Each tooth of a servo motor's stator gets one of these on both ends, to carry its coil clear of the iron. Heights run from the stack's end face, radii from the motor's axis.

- Tooth: 19 wide, free from radius 65 to 87. The slots beside it are lined with 0.25 film.
- Coil: 72 turns of 1.18 mm wire, needle-wound under tension. It builds up 4.8 at the inner end and 9.9 at the outer, where it is 31.8 and 41.8 wide.
- Two pins, 1.5 across and 16 long, stand 90 out along the tooth's centre line and 7 to each side. The wire ends go to them.
- A ring board 2.4 thick, with a bore of 162, rests on this part and is soldered to the pins. Its underside may lie 15 high at most.
- 200 V supply, up to 155 °C, soldering, then epoxy potting.
- 72,000 a year, one design for both ends.

PPS with 40% glass stands the solder and the winding's heat, and flows into 1.2 mm walls. The piece is injection-moulded and parted at the stack's end face, with 0.5° of draft.

Skirts reach 8 into the slots, 0.35 off the tooth: 0.25 for the film and 0.1 of play. A saddle 2 high with 1.5 mm rounded edges keeps the wire off the sheet's corner. The cheeks are 32 and 44 wide, a little more than the coil, so turns cannot slip past them.

The outer cheek is 13.5 high. The coil reaches 2 + 9.9 = 11.9, so the board rests on the cheek 1.6 above the wire.

Two posts, 4.4 across and 6 high, hold the pins in holes 4 deep and 0.01 tight. The pins then end 18 up, 2.1 beyond the board, for soldering. Notches 1.6 wide in the outer cheek lead the wire to them.

The model, in CadQuery:

```python
"""Tooth insulator."""

from math import radians, sqrt, tan
import cadquery as cq

TOOTH_W = 19
SHOE_R = 65
YOKE_R = 87
LINER_T = 0.25
BOBBIN_T, BOBBIN_PLAY, SKIRT_L, SADDLE_H, INNER_CHEEK, OUTER_CHEEK = 1.2, 0.1, 8, 2, (32, 11), (44, 13.5)
PIN_AT = (90, 7)
PIN_D = 1.5
PIN_DEPTH = 4
PIN_GRIP = 0.01
PIN_POST = (4.4, 6)
WIRE_NOTCH = 1.6

SLOT_DEPTH, BOBBIN_OFF = YOKE_R - SHOE_R, LINER_T + BOBBIN_PLAY
LINED_TOOTH = TOOTH_W + 2 * (BOBBIN_OFF + BOBBIN_T)
PIN_POSTS = [(PIN_AT[0] - SHOE_R, side * PIN_AT[1]) for side in (1, -1)]


def skirt_outline(x0, x1, y0, inset=0):
    """The corners of a skirt with its two cheek flanges, every side moved inward by the inset."""
    left, right, low = x0 + inset, x1 - inset, y0 + inset
    inner_left, inner_right, high = x0 + BOBBIN_T - inset, x1 - BOBBIN_T + inset, y0 + BOBBIN_T - inset
    inner_end, outer_end = INNER_CHEEK[0] / 2 - inset, OUTER_CHEEK[0] / 2 - inset
    return [
        (left, low),
        (right, low),
        (right, outer_end),
        (inner_right, outer_end),
        (inner_right, high),
        (inner_left, high),
        (inner_left, inner_end),
        (left, inner_end),
    ]


def make_tooth_insulator():
    """A bobbin's end, whose skirts reach into the slot liners: x runs out along the tooth from its shoe, z = 0 is the end of the stack."""
    x0, x1, y0 = BOBBIN_OFF, SLOT_DEPTH - BOBBIN_OFF, TOOTH_W / 2 + BOBBIN_OFF

    skirt = (
        cq.Workplane("XY")
        .polyline(skirt_outline(x0, x1, y0))
        .close()
        .workplane(offset=-SKIRT_L)
        .polyline(skirt_outline(x0, x1, y0, SKIRT_L * tan(radians(0.5))))
        .close()
        .loft(ruled=True)
    )
    saddle = (
        cq.Workplane("YZ", origin=(x0 + BOBBIN_T / 2, 0, 0))
        .center(0, SADDLE_H / 2)
        .rect(LINED_TOOTH, SADDLE_H)
        .extrude(x1 - x0 - BOBBIN_T)
        .edges("|X and >Z")
        .fillet(1.5)
    )
    insulator = saddle.union(skirt).union(skirt.mirror("XZ"))

    for x, (width, height) in ((x0 + BOBBIN_T / 2, INNER_CHEEK), (x1 - BOBBIN_T / 2, OUTER_CHEEK)):
        cheek = cq.Workplane("XY").center(x, 0).rect(BOBBIN_T, width).extrude(height, taper=0.5)
        insulator = insulator.union(cheek)

    # posts of the terminal pins, each tied to the cheek by a rib
    post_r, rib_w = PIN_POST[0] / 2, BOBBIN_T / 2
    rib_l = PIN_POSTS[0][0] - x1 + BOBBIN_T / 2
    joint = -sqrt(post_r**2 - rib_w**2)
    for x, y in PIN_POSTS:
        post = (
            cq.Workplane("XY", origin=(x, y, 0))
            .moveTo(-rib_l, -rib_w)
            .lineTo(joint, -rib_w)
            .threePointArc((post_r, 0), (joint, rib_w))
            .lineTo(-rib_l, rib_w)
            .close()
            .extrude(PIN_POST[1], taper=0.5)
        )
        insulator = insulator.union(post)

    post_top = cq.Workplane("XY", origin=(0, 0, PIN_POST[1]))
    pin_holes = post_top.pushPoints(PIN_POSTS).circle((PIN_D - PIN_GRIP) / 2).extrude(-PIN_DEPTH)

    # notches that lead the wire to the pins
    notches = (
        cq.Workplane("XY", origin=(0, 0, PIN_POST[1]))
        .pushPoints([(x1, y) for _, y in PIN_POSTS])
        .rect(4 * BOBBIN_T, WIRE_NOTCH)
        .extrude(OUTER_CHEEK[1], taper=-1)
    )
    return insulator.cut(pin_holes).cut(notches)


result = make_tooth_insulator()
```
